To adjust a transformer's voltage, an electrician bolts a cable to one of five blades on each of its three coils, so 15,000 blades are needed a year; small press tools are affordable. Each blade is joined for good to a bared aluminium turn, 20 x 5.3 mm, flush with the upright face of an insulating pad, and a glass band 20 mm wide holds it down from the turn's middle upward. Measured from that middle and the pad's face, the cable's 15 mm copper ring lies on a level surface 26 mm up, on an M6 bolt 17 mm out with 18 mm washers and 7 kN of pull; the blade carries 16.7 A at 600 V, and its neighbours sit 36 mm to the side and 29 mm higher or lower, with at least 8 mm of air between bare metal.

The turn is aluminium, so the blade is too: 1350, which welds to it directly. It is stamped and bent from 3 mm strip, and tinned except at the weld, so that the copper ring does not corrode the contact.

It is an angle 20 mm wide, just over the 18 mm washers. That leaves 36 - 20 = 16 mm of air to the blade beside it. At the 6.4 mm hole the section is 13.6 x 3 = 41 mm2, so 16.7 A is 0.4 A/mm2.

The foot is 26 mm high: 20 mm of flat for the band, 3 mm of inside bend and the 3 mm blade. The band takes the spanner's force instead of the weld.

The blade reaches 28 mm out. With the hole at 17 mm, the washer clears the bend and the end by 2 mm each. The bolt presses with 7,000/222 = 32 MPa under the washer and at most 7,000/145 = 48 MPa under the ring.

CAD program (FreeCAD, mm):

```python
"""Tap."""

import math

import FreeCAD as App
import Part
from FreeCAD import Vector

PLATE = 3
TAP_T, TAP_W, TAP_FOOT, TAP_L, TAP_HOLE_OUT = 3, 20, 26, 28, 17
STUD_HOLE = 6.4  # lug M6
TAP_LINE = [
    Vector(0, -TAP_L, TAP_FOOT - TAP_T / 2),
    Vector(0, -TAP_T / 2, TAP_FOOT - TAP_T / 2),
    Vector(0, -TAP_T / 2, 0),
]
Z = Vector(0, 0, 1)
TAP_HOLES = [(Vector(0, -TAP_HOLE_OUT, TAP_FOOT), Z, STUD_HOLE)]


def folded(line, thickness, length):
    """Sheet bent square along a middle line, reaching equally far to both sides of its plane."""
    start, corner, end = line
    u = (start - corner).normalize()
    v = (end - corner).normalize()
    radius = 1.5 * thickness
    centre = corner + (u + v) * radius

    def bend(r):
        return [centre - v * r, centre - (u + v) * (r / math.sqrt(2)), centre - u * r]

    half = thickness / 2
    outer = bend(radius + half)
    inner = bend(radius - half)
    start_out, start_in = start - v * half, start + v * half
    end_out, end_in = end - u * half, end + u * half

    profile = Part.Wire([
        Part.LineSegment(start_out, outer[0]).toShape(),
        Part.Arc(*outer).toShape(),
        Part.LineSegment(outer[2], end_out).toShape(),
        Part.LineSegment(end_out, end_in).toShape(),
        Part.LineSegment(end_in, inner[2]).toShape(),
        Part.Arc(inner[2], inner[1], inner[0]).toShape(),
        Part.LineSegment(inner[0], start_in).toShape(),
        Part.LineSegment(start_in, start_out).toShape(),
    ])
    side = u.cross(v) * (length / 2)
    return Part.Face(profile).translated(side * -1).extrude(side * 2)


def pierce(shape, holes):
    """Cuts holes through one wall of the piece."""
    for point, way, d in holes:
        shape = shape.cut(Part.makeCylinder(d / 2, 4 * PLATE, point - way * (2 * PLATE), way))
    return shape


tap = folded(TAP_LINE, TAP_T, TAP_W)
tap = pierce(tap, TAP_HOLES)

result = tap
Part.show(result)
```
